- Turns 45° either way on a switch's hollow rotor and pushes one of two contact pushers back; also keeps the rotor from being pulled out.
- Datum: the housing's thrust face in front of it; sizes in mm, rearward.
- Housing bore: 16 across.
- Rotor: dogs at right and left, 3 and 4.4 wide, radius 4.5 to 6.05, reaching 0.9. Fingers at top and bottom, 4.6 wide, radius 5.5, with hooks at 1.1 out to radius 6.15.
- Pushers (nylon): right and left, outside radius 6.3, resting at 1.1. Nose tips span 3°.
- Driven pusher: 4.0 to 4.6 at 45°, of which play may take 0.25. Idle pusher: 0.3 at most, also when the return overshoots by 3°.
- Fixed guide behind: starts at 6.4, but its light tube, radius 4.3 inside the rotor's fingers, reaches forward to 0.4.
- Forces: 10 N from a pusher, 99 N pull from the hooks.
- 800,000 operations, greased; 100,000 cams a year.

One lobe serves both pushers: it sits at the bottom, between them, with a ramp at each end. Turning one way runs a ramp under one pusher while the other stays on the flat.

The first 3.5° are flat, which covers the overshoot. From there the ramp rises 0.11 mm per degree, so the lift is (45 − 3.5) × 0.11 = 4.57 mm, or about 4.3 after play. It goes on rising for about 5° past the stop. A pusher that reached a flat top would only brake the return; on the slope its 10 N helps, with 0.063 N m.

The plate is 1.1 mm thick to fit between thrust face and hooks. Its notches match the unequal dogs with 0.05 mm a side, so it fits one way, and the hooks hold it by 0.6 mm.

Acetal slides well on the nylon noses. The ramps face along the mould's pull, so no slides are needed.

CAD program (FreeCAD, mm):

```python
"""Cam. The housing's thrust face is at z = -8.4; rearward is -z, the top is +y."""

import math
import FreeCAD as App
import Part
from FreeCAD import Vector

DRAFT = 0.6
PLAY, FIT = 0.1, 0.05  # a side: between pieces that slide, and between pieces that locate or drive each other
RIB_R = 6.15
RIB_BACK_Z = -8.4
TUBE_R, TAIL_BORE_R = RIB_R - PLAY, 4.5
FINGER_W = 4.6
FINGER_R = 5.5
DOGS = ((0, 3), (180, 4.4))
TIP_ARC = 1.5
CAM_R, CAM_Z, LOBE_R, LOBE_H, DWELL, CAM_RATE = 7.7, -9.5, 6.3, 5.1, 3.5, 0.11  # the flat on top is never reached: the pusher helps the return
PLATE_H = RIB_BACK_Z - CAM_Z


def lean(height, angle=DRAFT):
    return abs(height) * math.tan(math.radians(angle))


def section(*corners, angle=0):
    """An outline through (r, z) corners."""
    a = math.radians(angle)
    points = [Vector(r * math.cos(a), r * math.sin(a), z) for r, z in corners]
    return Part.makePolygon(points + points[:1])


def ramp(inner, outer, base, start, end):
    """A helical ramp that stands on z = base and runs from one (angle, z) to another."""
    steps = [[a + (b - a) * k / 4 for a, b in zip(start, end)] for k in range(5)]
    sections = [section((inner, base), (outer, base), (outer, z), (inner, z), angle=angle) for angle, z in steps]
    return Part.makeLoft(sections, True, False, False, 8)


def disc(radius):
    """A cylinder as thick as the thrust plate, and level with it."""
    return Part.makeCylinder(radius, PLATE_H, Vector(0, 0, CAM_Z))


def dogs(play=0):
    """The two dogs on the rotor's tail, where they pass the thrust plate."""
    bars = []
    for angle, width in DOGS:
        w = width + 2 * play
        bar = Part.makeBox(CAM_R, w, PLATE_H, Vector(0, -w / 2, CAM_Z))
        bars.append(bar.rotated(Vector(0, 0, 0), Vector(0, 0, 1), angle))
    return bars[0].fuse(bars[1]).common(disc(TUBE_R + play))


top_z, foot = CAM_Z - LOBE_H, DWELL + TIP_ARC

# One lobe, with a ramp toward each pusher that runs on past the end of the throw
profile = section((LOBE_R, CAM_Z), (CAM_R, CAM_Z), (CAM_R - lean(LOBE_H), top_z), (LOBE_R + lean(LOBE_H), top_z),
                  angle=180 + foot)
lobe = Part.Face(profile).revolve(Vector(0, 0, 0), Vector(0, 0, 1), 180 - 2 * foot)
for pusher, way in ((180, 1), (360, -1)):
    start = (pusher, CAM_Z + foot * CAM_RATE)
    end = (pusher + way * (LOBE_H / CAM_RATE + 2 * foot), top_z - foot * CAM_RATE)
    lobe = lobe.cut(ramp(LOBE_R - 1, CAM_R + 1, top_z - 1, start, end))

# Thrust plate, notched for the rotor's fingers and dogs
finger_w = FINGER_W + 4 * PLAY
fingers = disc(FINGER_R + FIT).common(
    Part.makeBox(finger_w, 2 * CAM_R, PLATE_H, Vector(-finger_w / 2, -CAM_R, CAM_Z)))
notches = disc(TAIL_BORE_R + PLAY).fuse(fingers).fuse(dogs(FIT))
plate = disc(CAM_R).cut(notches).removeSplitter()

result = plate.fuse(lobe)
Part.show(result)
```
